This arm carries the right-hand ends of a bathroom towel shelf's bars. Its top and sides are on show. Datum: middle of its top edge at the wall; sizes in mm.

- Four bars, 16 high × 11, bore 9.4 × 14.4, tops level with the datum; centres 56.5, 118.5, 180.5 and 242.5 out; ends 28.5 inboard.
- Post flange 16 × 35 × 3.5, long side outwards, centred 14 inboard and 87.5 out, top 12.2 down; two M4 countersunk screws 23 apart.
- Underside cover 42.8 × 211.8 × 0.8, centred 0.6 inboard and 140 out.
- Wall bracket: nose 42 wide, 30 long, 2.4 to 14.1 down, with a band 32 wide and 0.6 high on top; two legs 15 wide, 4.5 thick, centred 13.5 each side, reaching 29 down. Side play 1 each way.
- M5 × 20 cone-point screw from below, 4.5 out, point 11.7 down.

Moment at the wall: 10 N m. We need 20,000 a year.

Spigots, a bracket pocket and screw bosses in one visible piece, at 20,000 a year, call for a zinc die casting, polished and plated.

The beam is 48 × 16 mm, which leaves 2 mm walls beside a 44 mm pocket. From below it is cored to a 2.2 mm roof with 2 mm ribs; solid, it would weigh over 1.2 kg. At the wall it turns down into a heel 32 mm high and 9 mm thick, which covers the bracket's legs and presses on the wall below the screws.

Each bar gets a 4.5 mm stub and a hollow spigot, 9 × 14 mm at the root and 12 mm long, leaving 0.2 mm for adhesive. Two lands 5 mm wide rest on the bracket's shoulders. Between them the roof is relieved, so the thin skin doesn't rest on the bracket.

A 10 mm boss between the leg pockets holds about 10 mm of M5 thread above a plain lead. The M4 holes are blind and stop 2.4 mm under the top face.

The model, in CadQuery:

```python
"""Right arm."""

from math import radians, tan
import cadquery as cq

WIDTH = 648
DEPTH = 248
BAR_COUNT, BAR_H, BAR_D = 4, 16, 11
BAR_WALL = 0.8  # tube drawn to order, with its bore within 0.1 and its seam drawn flat
EDGE_R, CORNER_R = 1.2, 3.5
SEAM = 0.3  # chamfer of the castings at each bar joint
DRAFT = 0.5  # on the outside of the castings
CORE_DRAFT, HOLE_DRAFT = 1, 2
CORE_R, INSIDE_R = 1.5, 0.8  # corners and floors of cored hollows
SPIGOT_L, BOND_GAP, SPIGOT_R = 12, 0.2, 1
SPIGOT_CORE_H, SPIGOT_CORE_D = 11, 6
ARM_W, ARM_H = 48, BAR_H
HEEL_H, HEEL_T, HEEL_R = 32, 9, 3
STUB_L, STUB_R = 4.5, 2
ROOF, RIB, END_WALL = 2.2, 2, 3
BAY_W, BAY_X = 41, -0.6  # bays between the ribs
LEDGE = 1.2  # round the bays, where the cover rests dry
POCKET_W, POCKET_L, POCKET_WALL, POCKET_R = 44, 32, 1.6, 1.5  # for the wall bracket
LAND_W, LAND_DROP = 5, 2.4  # along the pocket's top corners, where the arm rests on the bracket
HEEL_WALL, HEEL_BOSS = 2, 10
POST_SPAN, POST_W, RAIL_Y = 588, 16, -87.5
FLANGE_L = 35
FLANGE_T = 3.5
POST_SCREW_PITCH, BOSS_D = 23, 8
COVER_T, COVER_SINK = 0.8, 0.2  # sunk under the arm's face
PLAY = 0.3  # round the cover and the post's flange, and under the bracket's nose
M4 = 4
M4_CORE = 3.3
BOSS_TAP, BOSS_DRILL, DRILL_POINT = 7.7, 8.8, 118
M5 = 5
M5_CLEAR = 5.3
SET_SCREW_LEAD = 7  # plain bore below the heel's thread
WALL_HOLE_DROP = 8
BAND_SLOPE = 45
ARM_X = (WIDTH - ARM_W) / 2
SHOULDER_X = -ARM_W / 2 - STUB_L
BAR_YS = [BAR_D / 2 - DEPTH / BAR_COUNT * (i + 1) for i in range(BAR_COUNT)]
POST_X = (POST_SPAN - POST_W) / 2
POST_IN_ARM = POST_X - ARM_X
LEDGE_Z = COVER_SINK + COVER_T - ARM_H
SEAT_Z = PLAY + FLANGE_T - ARM_H
POST_SCREW_YS = (-POST_SCREW_PITCH / 2, POST_SCREW_PITCH / 2)
BOSSES = [(POST_IN_ARM, RAIL_Y + y) for y in POST_SCREW_YS]
BAY_L = DEPTH - POCKET_L - 2 * END_WALL
BAY_Y = -(DEPTH + POCKET_L) / 2
RECESS_W, RECESS_L = BAY_W + 2 * LEDGE, BAY_L + 2 * LEDGE
LEG_POCKET_W, LEG_POCKET_H = (POCKET_W - HEEL_BOSS) / 2, HEEL_H - HEEL_WALL - WALL_HOLE_DROP
LEGS = [(side * (POCKET_W - LEG_POCKET_W) / 2, -WALL_HOLE_DROP) for side in (-1, 1)]
LOCK_Y = -HEEL_T / 2


def drafted(plane, origin, width, height, radius, length, angle):
    """A block with rounded corners, extruded from its plane and narrowing by a draft angle."""
    outline = cq.Sketch().rect(width, height).vertices().fillet(radius)
    return cq.Workplane(plane, origin=origin).placeSketch(outline).extrude(length, taper=angle)


def spigot():
    """Spigot for the bore of the bar tube, pointing to -x."""
    inset = 2 * (BAR_WALL + BOND_GAP)
    part = drafted("YZ", (0, 0, 0), BAR_D - inset, BAR_H - inset, SPIGOT_R, -SPIGOT_L, DRAFT)
    return part.faces("<X").edges().chamfer(SEAM)


def spigot_core(depth):
    """Hollow of a spigot, from its tip to a depth behind the shoulder."""
    tip = (-SPIGOT_L, 0, 0)
    part = drafted("YZ", tip, SPIGOT_CORE_D, SPIGOT_CORE_H, CORE_R, SPIGOT_L + depth, CORE_DRAFT)
    return part.faces(">X").edges().fillet(INSIDE_R)


machined = True

# Beam, with a stub for each bar: the gaps between the stubs widen downwards
arm = (
    cq.Workplane("XY")
    .center(-STUB_L, 0)
    .rect(ARM_W + 2 * STUB_L, 2 * DEPTH)
    .extrude(-ARM_H, taper=DRAFT)
)
spread = ARM_H * tan(radians(DRAFT))
gap_w = 4 * STUB_L
for y, next_y in zip(BAR_YS, [BAR_D] + BAR_YS[:-1]):
    gap_l = next_y - y - BAR_D
    arm = arm.cut(
        drafted(
            "XY",
            (-(ARM_W + gap_w) / 2, (y + next_y) / 2, -ARM_H),
            gap_w + 2 * spread,
            gap_l + 2 * spread,
            STUB_R + spread,
            ARM_H,
            DRAFT,
        )
    )

# The shoulders and the wall end stay square
arm = arm.intersect(
    cq.Workplane("XY")
    .box(WIDTH, WIDTH, WIDTH, centered=(False, False, True))
    .translate((SHOULDER_X, -WIDTH, 0))
)
arm = arm.edges("|Y").filter(lambda e: e.Center().x > 0).fillet(CORNER_R)

# Heel: drawn wide, blended into the beam, then cut flush with the outer face
heel = (
    cq.Workplane("XY")
    .center(HEEL_T / 2, 0)
    .rect(ARM_W + HEEL_T, 2 * HEEL_T)
    .extrude(-HEEL_H, taper=DRAFT)
    .intersect(
        cq.Workplane("XY")
        .box(WIDTH, HEEL_T, HEEL_H - ARM_H / 2, centered=(True, False, False))
        .translate((0, -HEEL_T, -HEEL_H))
    )
)
arm = arm.union(heel)
arm = (
    arm.edges("|X")
    .filter(lambda e: abs(e.Center().z + ARM_H) < 0.01 and abs(e.Center().y + HEEL_T) < 1)
    .fillet(HEEL_R)
)
slope = tan(radians(DRAFT))
outside = (
    cq.Workplane("XZ")
    .polyline(
        [
            (ARM_W / 2 + HEEL_H * slope, HEEL_H),
            (ARM_W / 2 - 2 * HEEL_H * slope, -2 * HEEL_H),
            (2 * ARM_W, -2 * HEEL_H),
            (2 * ARM_W, HEEL_H),
        ]
    )
    .close()
    .extrude(WIDTH, both=True)
)
arm = arm.cut(outside)
arm = arm.faces("<Z").edges("|Y").fillet(CORNER_R)

# Edges, seams and spigots
arm = (
    arm.edges("|X")
    .filter(lambda e: e.Center().x < -ARM_W / 2 or e.Center().y < 0.01 - DEPTH)
    .fillet(EDGE_R)
)
arm = arm.faces("<X").edges().chamfer(SEAM)
for y in BAR_YS:
    joint = (SHOULDER_X, y, -BAR_H / 2)
    arm = arm.union(spigot().translate(joint)).cut(spigot_core(STUB_L).translate(joint))

# Pocket for the bracket's nose, relieved between the lands so that the thin roof does not bear on it
pocket_h = ARM_H - LAND_DROP - POCKET_WALL
pocket = drafted(
    "XZ", (0, 0, -LAND_DROP - pocket_h / 2), POCKET_W, pocket_h, POCKET_R, POCKET_L, CORE_DRAFT
)
arm = arm.cut(pocket.faces("<Y").edges().fillet(INSIDE_R))
relief_x = POCKET_W / 2 - LAND_W
relief_top_x = relief_x - (LAND_DROP - POCKET_WALL) / tan(radians(BAND_SLOPE))
relief = (
    cq.Workplane("XZ")
    .polyline(
        [
            (-relief_x, -LAND_DROP - POCKET_WALL),
            (relief_x, -LAND_DROP - POCKET_WALL),
            (relief_x, -LAND_DROP),
            (relief_top_x, -POCKET_WALL),
            (-relief_top_x, -POCKET_WALL),
            (-relief_x, -LAND_DROP),
        ]
    )
    .close()
    .extrude(POCKET_L - INSIDE_R, taper=CORE_DRAFT)
)
arm = arm.cut(relief)

# Pockets for the bracket's two legs, beside the set screw's boss
for x, z in LEGS:
    leg = drafted(
        "XZ",
        (x, 0, z - LEG_POCKET_H / 2),
        LEG_POCKET_W,
        LEG_POCKET_H,
        POCKET_R,
        HEEL_T - HEEL_WALL,
        CORE_DRAFT,
    )
    arm = arm.cut(leg.faces("<Y").edges().fillet(INSIDE_R))

# Underside: recess for the cover, room for its glue on the ribs, bays between ribs and bosses, seat for the post
recess_h = 2 * COVER_T
spread = recess_h * tan(radians(HOLE_DRAFT))
recess = drafted(
    "XY",
    (BAY_X, BAY_Y, LEDGE_Z - recess_h),
    RECESS_W + 2 * spread,
    RECESS_L + 2 * spread,
    CORE_R + LEDGE + spread,
    recess_h,
    HOLE_DRAFT,
)
arm = arm.cut(recess)
bays = (
    cq.Sketch()
    .push([(BAY_X, BAY_Y)])
    .rect(BAY_W, BAY_L)
    .rect(RIB, BAY_L, mode="s")
    .reset()
    .push([(0, y) for y in BAR_YS[:-1] + [y for _, y in BOSSES]])
    .rect(ARM_W, RIB, mode="s")
    .reset()
    .push(BOSSES)
    .circle(BOSS_D / 2, mode="s")
    .reset()
    .vertices()
    .fillet(CORE_R)
)
bay_cores = (
    cq.Workplane("XY", origin=(0, 0, LEDGE_Z))
    .placeSketch(bays)
    .extrude(-ROOF - LEDGE_Z, taper=CORE_DRAFT)
    .faces(">Z")
    .edges()
    .fillet(INSIDE_R)
)
arm = arm.cut(bay_cores)
arm = arm.cut(drafted("XY", (BAY_X, BAY_Y, LEDGE_Z), BAY_W, BAY_L, CORE_R, BOND_GAP, CORE_DRAFT))
seat = drafted(
    "XY",
    (POST_IN_ARM, RAIL_Y, LEDGE_Z),
    POST_W + 2 * PLAY,
    FLANGE_L + 2 * PLAY,
    CORE_R,
    SEAT_Z - LEDGE_Z,
    CORE_DRAFT,
)
arm = arm.cut(seat)

# Plain bore and M5 thread for the set screw, M4 threads for the post screws
mouth = M5_CLEAR / 2 + SET_SCREW_LEAD * tan(radians(HOLE_DRAFT))
lead = cq.Solid.makeCone(mouth, M5_CLEAR / 2, SET_SCREW_LEAD, cq.Vector(0, LOCK_Y, -HEEL_H))
arm = arm.cut(cq.Workplane(obj=lead))
if machined:
    arm = arm.cut(
        cq.Workplane("XY", origin=(0, LOCK_Y, -HEEL_H)).circle(M5 / 2).extrude(HEEL_H - ARM_H / 2)
    )
    point = M4_CORE / 2 / tan(radians(DRILL_POINT / 2))
    # Half section of a tapped hole, turned about its axis
    tapped = (
        cq.Workplane("XZ")
        .polyline(
            [
                (0, 0),
                (M4 / 2, 0),
                (M4 / 2, BOSS_TAP),
                (M4_CORE / 2, BOSS_TAP),
                (M4_CORE / 2, BOSS_DRILL),
                (0, BOSS_DRILL + point),
            ]
        )
        .close()
        .revolve(360, (0, 0, 0), (0, 1, 0))
    )
    for x, y in BOSSES:
        arm = arm.cut(tapped.translate((x, y, SEAT_Z)))

result = arm
```
